Each planet gear of a robot joint turns on a pin held at both ends. There are three in a joint, so 3,000 a year.

Measure from the rear face of the output flange. The flange has an 8 mm H7 hole with 4 mm of reamed depth, and that end must stay fixed. A carrier plate with a 9 mm H7 hole slides over the other end, from 14.2 to 19.2 mm. Between them sit a drawn-cup needle bearing, 9 x 13 x 12, at 1.1 to 13.1 mm, and two washers with 9 mm bores. The needles have no inner ring.

At peak torque the planet pushes sideways with 2.1 kN; it turns at up to 457 rpm, in grease. The plate must come off without disturbing the pin.

The needles roll directly on the pin, so its surface has to be a bearing race: 100Cr6, turned, hardened through and ground.

The race is 9 mm in diameter and runs on, unbroken, through the carrier plate, where it is a sliding fit. The flange end is 8.03 mm and presses into its hole by 0.03 mm. The step between the two sets the depth, and the pin stays put when the plate is lifted off.

With 2.1 kN spread over the 12 mm bearing and 18.7 mm between the middles of the supports, the bending moment is 6.7 N m. The 9 mm section then sees 94 MPa, which is low for this steel. The pin is 23.2 mm long and ends flush with the plate. A 0.5 mm chamfer leads the bearing and plate on.

The part in FreeCAD (millimetres):

```python
"""Planet pin, drawn from its pressed end at z = 0; the flange's rear face is at z = 4, and the carrier plate lies towards +Z.

FLANGE_BACK, PIN_Z and PLATE_Z count from the joint's mounting face, 13 mm in front of the flange's rear face.
"""

import FreeCAD as App
import Part
from FreeCAD import Vector

PRESS = 0.03
EDGE = 0.3
LEAD_IN = 0.5
FLANGE_BACK = 13
PIN_D, PIN_SEAT_D, PIN_Z = 9, 8, 9  # the raceway is 9 h6, the shaft of an HK0912
PLATE_Z = (27.2, 32.2)


def revolved(points):
    section = Part.makePolygon([Vector(r, 0, z) for r, z in points + points[:1]])
    return Part.Face(section).revolve(Vector(0, 0, 0), Vector(0, 0, 1), 360)


PIN_L, PIN_SEAT = PLATE_Z[1] - PIN_Z, FLANGE_BACK - PIN_Z
PIN_SEAT_R, PIN_RACE_R = (PIN_SEAT_D + PRESS) / 2, PIN_D / 2
PIN_SECTION = [
    (0, 0),
    (PIN_SEAT_R - EDGE, 0),
    (PIN_SEAT_R, EDGE),
    (PIN_SEAT_R, PIN_SEAT),
    (PIN_RACE_R, PIN_SEAT),
    (PIN_RACE_R, PIN_L - LEAD_IN),
    (PIN_RACE_R - LEAD_IN, PIN_L),
    (0, PIN_L),
]

result = revolved(PIN_SECTION)
Part.show(result)
```
